Roof of an air shower: it ties two cabinets together, forms the chamber's ceiling and houses wiring. Datum: footprint centre, ceiling's underside. The exit end is the entry end (−y) turned half round.
- Cabinets below, x ±400 to ±700, y ±500: M6 at x ±432 and ±662, y 0 and ±400; 40 mm cable ports at (±550, ±250).
- Removable lid resting 98.8 mm up, on M5 screws.
- Lamp at centre: 150 mm hole, three M4 on 168.
- Door head: M5 at x −340, 100, 340, y −436.
- Lock: M5 at x −270 and −130, y −436 and −393; 10 mm lead holes at x −200 and −70, y −436. Pull 1800 N outward. A 3 mm saddle, welded in over the four screws, holds their nuts and butts on the end wall.
- Closer shoe on the end face: M5 at x 118 and 162, 23 up. Pull up to 3.1 kN, 14° off that face. The screws end in a tapped plate, 140 × 60 × 4.76 mm, welded inside the wall.
- Earth studs M5 at (±570, 120).
- Wiped with isopropanol.
- 300 a year.

Ceiling, tie and wiring box can be one part: a tray folded from 1.21 mm stainless 304. The ceiling then runs from cabinet to cabinet without a seam over the user. The open top gives access to the wiring from above.

The walls are 98.8 mm high, so the 1400 × 1000 mm box bridges the 800 mm chamber on deep edges. They also take the closers' loads in their strong direction. The closer pulls almost along the end wall, with 3100 × cos 14° = 3.0 kN. Spread over 98.8 × 1.21 = 120 mm², that is 25 MPa. The other 3100 × sin 14° = 750 N pulls outward, the sheet's weak direction, and the plate behind the shoe spreads it. The lock's pull also ends in this wall, through its saddle.

A 25 mm lip turns inward round the top. It stiffens the walls and holds 18 pressed-in M5 nuts for the lid, while the outside stays flush. Two of the lips stop short of the corners to leave room for the bending punch.

The cabinet holes are 7 mm for M6, which lets twelve screws find their nuts in two welded cabinets.

The part in CadQuery (millimetres):

```python
"""Roof box."""

import math
import cadquery as cq

SKIN = 1.21
CLEAR = {3: 3.4, 4: 4.5, 5: 5.5, 6: 6.6, 8: 9}  # ISO 273 medium
LOOSE = {4: 5, 5: 6, 6: 7, 10: 13, 12: 14}  # between folded or welded pieces
CLINCH_HOLE = {3: 4.2, 4: 5.4, 5: 6.4, 6: 8.7}
WIDTH, DEPTH, HEIGHT = 1400, 1000, 2250
CABINET = 300
ROOF_H = 100
WALL_X, FACE_Y, CEILING = WIDTH / 2 - CABINET, DEPTH / 2, HEIGHT - ROOF_H
DECK_BOLTS = [(x, y) for x in (32, 262) for y in (-400, 0, 400)]  # the top deck's nuts also take the eye bolts that lift a cabinet
CABLE_PORTS, PORT_D = [(150, -250), (150, 250)], 40
EARTH_STUD_D = 5
LEAF_T = 38.1
DOOR_GASKET_GAP = 2.8
STOP_Y = -FACE_Y + LEAF_T + DOOR_GASKET_GAP
FRAME_SCREW_Y = 23
MAGNET_X = -200
REED_X = -70
PACKER_ROW = 43
MAGNET_SCREWS = (-70, 70)
HEAD_SCREW_X = (-340, 100, 340)
HEAD_Y = STOP_Y + FRAME_SCREW_Y
LEAD_HOLE = 10
CLOSER_Z = 2122
ARM_RISE = 32
SHOE_X = 140
SHOE_SCREWS = [(-22, 19), (22, 19)]
ARM_Z = CLOSER_Z + ARM_RISE
ROOF_LIP = 25
LID_SCREW_EDGE = 15
LID_PITCH = (260, 330)
LID_SCREWS = [(LID_PITCH[0] * (k - 2.5), s * (FACE_Y - LID_SCREW_EDGE)) for k in range(6) for s in (-1, 1)]
LID_SCREWS += [(s * (WIDTH / 2 - LID_SCREW_EDGE), LID_PITCH[1] * k) for k in (-1, 0, 1) for s in (-1, 1)]
LAMP_HOLE = 150
LAMP_PCD = 168
ROOF_STUDS = [(-570, 120), (570, 120)]


def polar(r, degrees):
    return r * math.cos(math.radians(degrees)), r * math.sin(math.radians(degrees))


def bolt_circle(d, count, start=0):
    return [polar(d / 2, start + 360 * k / count) for k in range(count)]


def both_sides(points):
    return [(s * x, s * y) for s in (1, -1) for x, y in points]


def span(size, middle=0):
    return middle - size / 2, middle + size / 2


def block(x, y, z):
    middle = (sum(x) / 2, sum(y) / 2, sum(z) / 2)
    return cq.Workplane("XY", origin=middle).box(abs(x[1] - x[0]), abs(y[1] - y[0]), abs(z[1] - z[0]))


def channel(width, length, height, t, lip):
    """A lipped channel along y, standing on z = 0. Inside radii are t."""
    outside = cq.Workplane("XY").box(width, length, height).edges("|Y").fillet(2 * t)
    inside = cq.Workplane("XY").box(width - 2 * t, length, height - 2 * t).edges("|Y").fillet(t)
    mouth = cq.Workplane("XY").box(width - 2 * lip, length, height, centered=(True, True, False))
    return outside.cut(inside).cut(mouth).translate((0, 0, height / 2))


def pan(length, width, height, t, lip):
    """A tray on z = 0 with four walls folded up, relieved at the corners; the walls along x cover the ends of the others."""
    relief = 2 * t + 0.3
    wall = (relief, height - relief)

    tray = channel(length, width - 2 * relief, height, t, lip)
    for s in (-1, 1):  # the first two lips end short, so that the punch reaches the other two walls
        tray = tray.cut(block(span(length), (s * (width / 2 - lip - height), s * width / 2), (wall[1], height)))
        for x in (-length / 2, length / 2 - t):
            tray = tray.union(block((x, x + t), (s * (width / 2 - lip - height + 2), s * (width / 2 - relief)), (wall[1], height)))
    tray = tray.union(channel(width, length - 2 * relief, height, t, lip).rotate((0, 0, 0), (0, 0, 1), 90))
    for s in (-1, 1):
        tray = tray.union(block((s * length / 2, s * (length / 2 - t)), span(width - 2 * t - 0.4), wall))
        tray = tray.union(block(span(length), (s * width / 2, s * (width / 2 - t)), wall))
    return tray


CENTRE = [(0, 0)]
LOCK_FIXINGS = [(x, y) for y in (0, PACKER_ROW) for x in MAGNET_SCREWS]
ROOF_BOLTS = both_sides([(WALL_X + x, y) for x, y in DECK_BOLTS])
ROOF_PORTS = both_sides([(WALL_X + x, y) for x, y in CABLE_PORTS])
HEAD_NUTS, LEAD_HOLES = (both_sides([(x, HEAD_Y) for x in row]) for row in (HEAD_SCREW_X, (MAGNET_X, REED_X)))
LOCK_HOLES = both_sides([(MAGNET_X + x, HEAD_Y + y) for x, y in LOCK_FIXINGS])
LAMP_SCREWS = bolt_circle(LAMP_PCD, 3)


def make_roof_box():
    roof = (
        pan(WIDTH, DEPTH, ROOF_H - SKIN, SKIN, ROOF_LIP)
        .copyWorkplane(cq.Workplane("XY"))
        .pushPoints(ROOF_BOLTS).circle(LOOSE[6] / 2).cutBlind(SKIN)
        .pushPoints(ROOF_PORTS).circle(PORT_D / 2).cutBlind(SKIN)
        .pushPoints(HEAD_NUTS).circle(CLINCH_HOLE[5] / 2).cutBlind(SKIN)
        .pushPoints(LOCK_HOLES).circle(LOOSE[5] / 2).cutBlind(SKIN)
        .pushPoints(LEAD_HOLES).circle(LEAD_HOLE / 2).cutBlind(SKIN)
        .pushPoints(ROOF_STUDS).circle(EARTH_STUD_D / 2).cutBlind(SKIN)
        .pushPoints(CENTRE).circle(LAMP_HOLE / 2).cutBlind(SKIN)
        .pushPoints(LAMP_SCREWS).circle(CLINCH_HOLE[4] / 2).cutBlind(SKIN)
        .copyWorkplane(cq.Workplane("XY", origin=(0, 0, ROOF_H / 2)))
        .pushPoints(LID_SCREWS).circle(CLINCH_HOLE[5] / 2).cutBlind(ROOF_H / 2)
    )
    for s in (1, -1):
        roof = (
            roof.copyWorkplane(cq.Workplane("XZ", origin=(0, -s * FACE_Y, 0)))
            .pushPoints([(s * (SHOE_X + x), ARM_Z + z - CEILING) for x, z in SHOE_SCREWS])
            .circle(CLEAR[5] / 2)
            .cutBlind(-s * SKIN)
        )
    return roof


result = make_roof_box()
```
